- Carries one drive wheel's gear motor and bearing housing under a waiter robot, and lets them swing 5° up and down.
- Datum: wheel axis, at the arm's middle plane.
- Inboard, 25 mm from the datum: motor face, 25 mm pilot, four M4 threads on a 32 mm circle at 45°.
- Outboard, 25 mm from the datum: housing flange 62 mm across with a 40 x 3 mm spigot; four M4 screws on a 52 mm circle, 30° above and below level.
- A 25 mm jaw coupling turns between them; the motor hub's set screw lies 8.5 mm inboard.
- Pivot: level with the axis, 100 mm ahead; 10 mm shoulder screw, 50 mm long, through a bushed block 33.6 mm wide and 44 mm long.
- A 26 mm spring with an 8 mm guide screw presses down 51 mm ahead of the axis, 10 mm above it.
- Tyre load 64 N at rest, 94 N with the arm fully raised, when the spring presses with 150 N; motor torque up to 6 N·m.
- Rubber stops end the swing: one 34 mm above the axis and 16 mm ahead of it, one round the guide screw, 14 mm below the axis.
- 240 a year, half for each side.

Motor and wheel bearings must share one axis, or the coupling wears. I mill the arm from one aluminium block and bore the 25 mm pilot and the 40 mm chamber from the same side. The chamber stops 4 mm short of the motor face, and that wall takes the motor screws from inside.

The boss is 60 x 52 mm, enough for the housing's screw circle, and its top meets the upper stop at 5°. From it a beam 20 mm high runs to the pivot and ends in a fork. The 34 mm gap leaves 0.4 mm of side play on the bushed block, with an 8 mm tine on each side. An 11 mm hole lets the 8 mm guide screw tilt as the arm swings, and a 6 mm hole admits the key for the coupling's set screw.

Strength is no issue: at the guide hole, 94 N x 51 mm plus the motor's 6 N·m is 10.8 N·m, which on a section 39 x 20 mm is 4 MPa. The arm is symmetrical about its level plane, so turned over it serves the other side, and one program makes all 240.

CAD program (CadQuery, mm):

```python
"""Swing arm. The seats of motor and bearing housing are bored in line. Turned over, it serves the other side."""

import math
import cadquery as cq

PITCH = {3: 0.5, 4: 0.7, 5: 0.8, 6: 1, 8: 1.25}
SWING_X, SWING_W, BOSS, BEAM_H, SWING_CORNER, SWING_ROOT = 171, 50, (60, 52), 20, 6, 7
PIVOT_Y = -100
PIVOT_D = 10
SPRING_Y = -51
FORK_W, FORK_DEPTH, FORK_CORNER, MOTOR_WALL = 34, 26, 5, 4
MOTOR_X = SWING_X - SWING_W / 2
MOTOR_PILOT = 25
MOTOR_PCD = 32
MOTOR_HOLE = 4.2
MOTOR_SHAFT = (8, 22)
FLANGE_PCD = 52
FLANGE_TAP = 11
CHAMBER_D = 40
STUB_D = 10
COUPLING_HUB = 11
COUPLING_GAP = 12
COUPLING_L, COUPLING_X = 2 * COUPLING_HUB + COUPLING_GAP, MOTOR_X + MOTOR_SHAFT[1] - COUPLING_HUB
SET_SCREW_WAY = 6
SET_SCREWS = [(COUPLING_HUB / 2, MOTOR_SHAFT[0] / 2 - 1), (COUPLING_L - COUPLING_HUB / 2, STUB_D / 2 - 1)]  # along the coupling, and the flat that each bears on
GUIDE_HOLE = 11


def polar(r, angle, x=0, y=0):
    return x + r * math.cos(math.radians(angle)), y + r * math.sin(math.radians(angle))


def blind_thread(d, depth):
    """The room of a blind tapped hole, from z = 0 downward."""
    core, drilled = (d - PITCH[d]) / 2, depth + 3 * PITCH[d]
    return (
        cq.Workplane("XZ")
        .polyline([(0, 0), (d / 2, 0), (d / 2, -depth), (core, -depth), (core, -drilled), (0, -drilled - 0.6 * core)])
        .close()
        .revolve(360, (0, 0), (0, 1))
    )


MOTOR_BOLTS = [polar(MOTOR_PCD / 2, a) for a in (45, 135, 225, 315)]
FLANGE_BOLTS = [polar(FLANGE_PCD / 2, a) for a in (30, 150, 210, 330)]
SET_SCREW_X = COUPLING_X + SET_SCREWS[0][0] - SWING_X


def swing_body():
    beam = (
        cq.Workplane("YZ", origin=(-SWING_W / 2, 0, 0))
        .center(PIVOT_Y / 2, 0)
        .slot2D(-PIVOT_Y + BEAM_H, BEAM_H)
        .extrude(SWING_W)
    )
    roots = cq.selectors.BoxSelector(
        (-1, -BOSS[0] / 2 - 1, -BEAM_H / 2 - 1), (1, -BOSS[0] / 2 + 1, BEAM_H / 2 + 1)
    )
    return (
        cq.Workplane("YZ")
        .box(*BOSS, SWING_W)
        .edges("|X")
        .fillet(SWING_CORNER)
        .union(beam)
        .edges(roots)
        .fillet(SWING_ROOT)
    )


def fork_room():
    return (
        cq.Workplane("XY")
        .box(FORK_W, 2 * FORK_DEPTH, 2 * BOSS[1])
        .edges("|Z")
        .fillet(FORK_CORNER)
        .translate((0, PIVOT_Y, 0))
    )


socket = blind_thread(4, FLANGE_TAP).rotate((0, 0, 0), (0, 1, 0), 90)
arm = (
    swing_body()
    .faces(">X")
    .workplane(origin=(0, 0, 0))
    .pushPoints([(0, 0)])
    .cboreHole(MOTOR_PILOT, CHAMBER_D, SWING_W - MOTOR_WALL)
    .pushPoints([(PIVOT_Y, 0)])
    .hole(PIVOT_D)
)
arm = arm.faces("<X or >X").edges("%CIRCLE").filter(lambda e: e.IsClosed()).chamfer(0.5)
arm = arm.cut(
    cq.Workplane("YZ", origin=(-SWING_W / 2, 0, 0))
    .pushPoints(MOTOR_BOLTS)
    .circle(MOTOR_HOLE / 2)
    .extrude(MOTOR_WALL)
)
for y, z in FLANGE_BOLTS:
    arm = arm.cut(socket.translate((SWING_W / 2, y, z)))
arm = (
    arm.cut(fork_room())
    .faces(">Z")
    .workplane(origin=(0, 0, 0))
    .pushPoints([(0, SPRING_Y)])
    .hole(GUIDE_HOLE)
    .pushPoints([(SET_SCREW_X, 0)])
    .hole(SET_SCREW_WAY)
)

result = arm
```
